Background: in a power chuck, a draw nut pulls a plunger rearward. This ring is screwed to the plunger's rear, traps the nut's flange and lets the nut turn.

From the plunger's seat face, measuring rearward:
- Space: a 112 mm bore, 15 mm deep.
- Fixing: six M8 threads on 92 mm, 20° either side of three midlines.
- Nut: flange 77.6 mm diameter, 5 thick, with a 69.6 barrel behind it and an R1 root between them.
- Three jaw wedges, 32 mm wide, halfway between the midlines, pass through the ring's space. Their inner faces are at radius 40.3 at the seat face and lean outward 13° to the rear.
- A sprung 5 mm ball must press on the barrel, 4.5 mm behind the flange, and be fitted from outside.
- Pull: 34.7 kN, about once a minute.
- Yearly need: 2,400.

The whole pull passes from the nut's flange through this ring into six screws, at 5.8 kN each. The space allows 15 mm, and the ring uses 14.5.

A recess 78 mm wide and 5.25 mm deep gives the flange 0.25 mm of play. The seat behind it is 9.25 mm thick. Gaps 38 mm wide let the wedges through, but they start at radius 40.5 mm, outside the recess, so the seat stays an unbroken circle. The bridges there are only 5.5 mm wide. Hence tempered 42CrMo4 and R5 corners in the gaps; fatigue is still to be tested.

Counterbores 8.5 mm deep sink the screw heads and leave 6 mm under them. A radial 5.1 mm hole holds ball and spring, closed by an M6 set screw that the surrounding bore keeps from backing out.

It is turned from hollow bar, milled and drilled, then ground on its face.

CAD program (CadQuery, mm):

```python
"""Retaining ring. Origin: the middle of the face that lies on the plunger; -Z points rearward."""

import math

import cadquery as cq

JAW_ANGLES = (0, 120, 240)
SECTOR_ANGLES = (60, 180, 300)
EDGE = 0.5
SHOULDER_R = 1
SEAT_D = 112
RING_T, RING_PLAY, RING_GAP_W, RING_GAP_X, RING_GAP_R = 14.5, 0.4, 38, 40.5, 5
RING_CIRCLE = 92
RING_HOLE, RING_CBORE, RING_CBORE_DEPTH = 9, 14, 8.5
RING_ANGLES = [a + side for a in SECTOR_ANGLES for side in (-20, 20)]
NUT_D = 70
FLANGE_D = 78
FLANGE_T = 5
NUT_END_PLAY = 0.25
FLANGE_DEPTH = FLANGE_T + NUT_END_PLAY
DETENT_Z = -4.5
DETENT_HOLE = 5.1
DETENT_M = 6
DETENT_TAP = 9


def on_circle(d, angles):
    return [
        (d / 2 * math.cos(math.radians(a)), d / 2 * math.sin(math.radians(a)))
        for a in angles
    ]


def radial(r, angle, z):
    """A plane whose normal points away from the chuck's axis."""
    c, s = math.cos(math.radians(angle)), math.sin(math.radians(angle))
    return cq.Plane(origin=(r * c, r * s, z), xDir=(0, 0, -1), normal=(c, s, 0))


ring = (
    cq.Workplane("XY")
    .circle((SEAT_D - RING_PLAY) / 2)
    .circle(NUT_D / 2)
    .extrude(-RING_T)
    .edges("%CIRCLE")
    .chamfer(EDGE)
    .faces(">Z")
    .workplane(origin=(0, 0, 0))
    .hole(FLANGE_D, FLANGE_DEPTH)
    .faces(">Z")
    .workplane(offset=-FLANGE_DEPTH, origin=(0, 0, 0))
    .cskHole(NUT_D, NUT_D + 2 * SHOULDER_R, 90)
)

# room for the ends of the wedges; the seat of the nut's flange runs on unbroken inside them
wedge_room = (
    cq.Workplane("XY")
    .center(RING_CIRCLE / 2, 0)
    .rect(SEAT_D / 2, RING_GAP_W)
    .extrude(-FLANGE_DEPTH)
)
gap = (
    cq.Workplane("XY")
    .center(RING_GAP_X + RING_GAP_W / 2, 0)
    .rect(RING_GAP_W, RING_GAP_W)
    .extrude(-RING_T)
    .edges("|Z")
    .fillet(RING_GAP_R)
)
for angle in JAW_ANGLES:
    ring = ring.cut(wedge_room.rotate((0, 0, 0), (0, 0, 1), angle))
    ring = ring.cut(gap.rotate((0, 0, 0), (0, 0, 1), angle))

ring = (
    ring.faces("<Z")
    .workplane(origin=(0, 0, -RING_T))
    .pushPoints(on_circle(RING_CIRCLE, RING_ANGLES))
    .cboreHole(RING_HOLE, RING_CBORE, RING_CBORE_DEPTH)
)

detent = radial(SEAT_D / 2, SECTOR_ANGLES[0], DETENT_Z - FLANGE_DEPTH)
ring = ring.cut(cq.Workplane(detent).circle(DETENT_HOLE / 2).extrude(-SEAT_D / 2))
ring = ring.cut(cq.Workplane(detent).circle(DETENT_M / 2).extrude(-DETENT_TAP))

result = ring
```
